We need the shaft of a direct-drive servo motor, 10,000 a year. All stations are from the mounting face, positive into the motor.

Output end: 22 h6, tip at -55, key 8 x 7 x 36, M8 thread 20 deep. An oil seal for a 28 track touches near -3.3 and must slide on over the tip. Front bearing, bore 30, from 4.5 to 20.5: its ring must be held both ways. Rotor core, bore 36 -0.04/+0.03, from 29 to 129, with a tab 5.9 wide and 2 deep in line with the output key; a 3 thick ring of the same bore sits at each end. Rear bearing, bore 20, from 139 to 153. An encoder hub with a 10 bore, 6 deep, stops on the shaft's rear end at 164 and takes an M4 screw.

Loads: 28.6 N m peak, 510 N radial at -27.5, 250 N axial either way, 3000 rpm.

Stress is low. At the keyed end, counted as 18 round with the 8 thread in it, peak torque gives 26 MPa, so C45 is enough. It is turned from both ends; the seal track should then be hardened against wear, before it and the seats are ground.

Diameters fall away from a 39 collar, so the front bearing slides on from one end and the core from the other. The collar backs the front bearing at 20.5 and the first core ring at 26. A 28.6 groove ahead of the bearing takes a circlip for the other direction.

The core seat is 36.05, tight on every sheet in its band, with a 6 wide keyway for the tabs that opens rearward. The rear bearing stops on a 26 shoulder. Reliefs 0.25 deep let the grinding wheel reach the shoulders.

The output keyway is 4 deep and open at the tip. It ends at -18, well short of the seal track, which starts at -6.5. The rear stub is 9.98 for the hub.

The part in FreeCAD (millimetres):

```python
"""Shaft."""

import math
import FreeCAD as App
import Part
from FreeCAD import Vector

PITCH = {3: 0.5, 4: 0.7, 6: 1.0, 8: 1.25}
DRILL_POINT = 140
LEAD_IN, EDGE_BREAK = 0.5, 0.3
FRONT_BEARING = (30, 62, 16, 9.5, 9)  # 6206
REAR_BEARING = (20, 47, 14, 7.9, 8)  # 6204
FRONT_BEARING_AT, REAR_BEARING_AT = 4.5, 139
BEARING_PRESS = 0.01
PLATE_AT = FRONT_BEARING_AT + FRONT_BEARING[2]
CLIP_GROOVE_D = 28.6
CLIP_GROOVE_WIDTH = 1.6
STACK_AT = 29
STACK = 100
STACK_END = STACK_AT + STACK
CORE_BORE = 36
CORE_PRESS = 0.05
CORE_KEYWAY = (6, 2.2)
RING_THICK = 3
SHAFT_D, SHAFT_OUT, SHAFT_FILLET, END_THREAD, END_DEPTH = 22, 55, 1, 8, 20
TRACK_D, TRACK_FROM, TRACK_TO = 28, -6.5, 0.6
KEY_WIDTH = 8
KEY_HEIGHT = 7
KEY_LENGTH = 36
KEYWAY_DEPTH = 4
KEY_SETBACK = 1
KEY_PRESS = 0.02
COLLAR_D, REAR_SHOULDER_D, RELIEF = 39, 26, (2, 0.25)
STUB_D, STUB_PLAY, SHAFT_END, STUB_THREAD, STUB_DEPTH = 10, 0.02, 164, 4, 10


def slope(degrees):
    return math.tan(math.radians(degrees))


def section(points):
    """The half section of a round shape through corners (r, z), or (r, z, radius) where the corner is rounded."""
    corners = [Vector(p[0], 0, p[1]) for p in points]
    edges = []
    start = corners[0]
    for i in range(1, len(points)):
        corner = corners[i]
        if len(points[i]) == 3:
            radius = points[i][2]
            back = (corners[i - 1] - corner).normalize()
            ahead = (corners[i + 1] - corner).normalize()
            half = back.getAngle(ahead) / 2
            reach = radius / math.tan(half)
            middle = corner + (back + ahead).normalize() * (radius / math.sin(half) - radius)
            arc_start, arc_end = corner + back * reach, corner + ahead * reach
            edges.append(Part.LineSegment(start, arc_start).toShape())
            edges.append(Part.Arc(arc_start, middle, arc_end).toShape())
            start = arc_end
        else:
            edges.append(Part.LineSegment(start, corner).toShape())
            start = corner
    edges.append(Part.LineSegment(start, corners[0]).toShape())
    return Part.Face(Part.Wire(edges))


def turned(points):
    """The half section turned about the Z axis."""
    return section(points).revolve(Vector(0, 0, 0), Vector(0, 0, 1), 360)


def drill_depth(thread, depth):
    """The full diameter of a tap drill runs two pitches past the thread."""
    return depth + 2 * PITCH[thread]


def tapped_profile(thread, depth):
    """A blind tapped hole with a chamfered mouth, (r, depth)."""
    core, deep = (thread - PITCH[thread]) / 2, drill_depth(thread, depth)
    mouth = thread / 16
    return [(thread / 2 + mouth, 0), (thread / 2, mouth), (thread / 2, depth), (core, depth), (core, deep), (0, deep + core / slope(DRILL_POINT / 2))]


def tapped_hole(thread, depth):
    return turned([(0, 0)] + [(r, -z) for r, z in tapped_profile(thread, depth)])


def keyway(width, floor, tip, far):
    """A keyway cutter above y = floor, round at z = tip and running out at z = far."""
    r = width / 2
    centre = tip + math.copysign(r, far - tip)
    a, b = Vector(-r, floor, far), Vector(-r, floor, centre)
    c, d = Vector(r, floor, centre), Vector(r, floor, far)
    wire = Part.Wire([
        Part.LineSegment(a, b).toShape(),
        Part.Arc(b, Vector(0, floor, tip), c).toShape(),
        Part.LineSegment(c, d).toShape(),
        Part.LineSegment(d, a).toShape(),
    ])
    return Part.Face(wire).extrude(Vector(0, KEY_HEIGHT, 0))


FRONT_SEAT_R, REAR_SEAT_R = (FRONT_BEARING[0] + BEARING_PRESS) / 2, (REAR_BEARING[0] + BEARING_PRESS) / 2
CORE_SEAT_R, STUB_R = (CORE_BORE + CORE_PRESS) / 2, (STUB_D - STUB_PLAY) / 2
COLLAR_END, CORE_SEAT_END, REAR_SEAT_END = STACK_AT - RING_THICK, STACK_END + RING_THICK + 1.5, REAR_BEARING_AT + REAR_BEARING[2] + 1
KEYWAY_END, CORE_KEYWAY_END = KEY_SETBACK + KEY_LENGTH - SHAFT_OUT, COLLAR_END + EDGE_BREAK
SHAFT_FRONT = [(SHAFT_D / 2 - LEAD_IN, -SHAFT_OUT), (SHAFT_D / 2, LEAD_IN - SHAFT_OUT), (SHAFT_D / 2, TRACK_FROM, SHAFT_FILLET), (TRACK_D / 2 - LEAD_IN, TRACK_FROM),
               (TRACK_D / 2, TRACK_FROM + 1), (TRACK_D / 2, TRACK_TO), (FRONT_SEAT_R - EDGE_BREAK, TRACK_TO), (FRONT_SEAT_R, TRACK_TO + EDGE_BREAK),
               (FRONT_SEAT_R, PLATE_AT), (COLLAR_D / 2 - LEAD_IN, PLATE_AT), (COLLAR_D / 2, PLATE_AT + LEAD_IN)]
SHAFT_REAR = [(STUB_R - LEAD_IN, SHAFT_END), (STUB_R, SHAFT_END - LEAD_IN), (STUB_R, REAR_SEAT_END, SHAFT_FILLET), (REAR_SEAT_R - LEAD_IN, REAR_SEAT_END), (REAR_SEAT_R, REAR_SEAT_END - LEAD_IN),
              (REAR_SEAT_R, REAR_BEARING_AT), (REAR_SHOULDER_D / 2, REAR_BEARING_AT), (REAR_SHOULDER_D / 2, CORE_SEAT_END, SHAFT_FILLET), (CORE_SEAT_R - LEAD_IN, CORE_SEAT_END),
              (CORE_SEAT_R, CORE_SEAT_END - 1), (CORE_SEAT_R, COLLAR_END), (COLLAR_D / 2, COLLAR_END)]
SHAFT_GROOVES = [(CLIP_GROOVE_D / 2, FRONT_BEARING_AT - CLIP_GROOVE_WIDTH, CLIP_GROOVE_WIDTH), (FRONT_SEAT_R - RELIEF[1], PLATE_AT - RELIEF[0], RELIEF[0]),
                 (CORE_SEAT_R - RELIEF[1], COLLAR_END, 1), (REAR_SEAT_R - RELIEF[1], REAR_BEARING_AT, RELIEF[0])]

shaft = turned([(0, -SHAFT_OUT), *SHAFT_FRONT, *SHAFT_REAR[::-1], (0, SHAFT_END)])
for r, start, width in SHAFT_GROOVES:
    shaft = shaft.cut(turned([(r, start), (COLLAR_D, start), (COLLAR_D, start + width), (r, start + width)]))
shaft = shaft.cut(keyway(KEY_WIDTH - KEY_PRESS, SHAFT_D / 2 - KEYWAY_DEPTH, KEYWAY_END, KEYWAY_END - 2 * KEY_LENGTH))
shaft = shaft.cut(keyway(CORE_KEYWAY[0], CORE_BORE / 2 - CORE_KEYWAY[1], CORE_KEYWAY_END, CORE_KEYWAY_END + SHAFT_END))

end_hole = tapped_hole(END_THREAD, END_DEPTH)
end_hole.Placement = App.Placement(Vector(0, 0, -SHAFT_OUT), App.Rotation(Vector(1, 0, 0), 180))
shaft = shaft.cut(end_hole)
shaft = shaft.cut(tapped_hole(STUB_THREAD, STUB_DEPTH).translated(Vector(0, 0, SHAFT_END)))

result = shaft.removeSplitter()
Part.show(result)
```
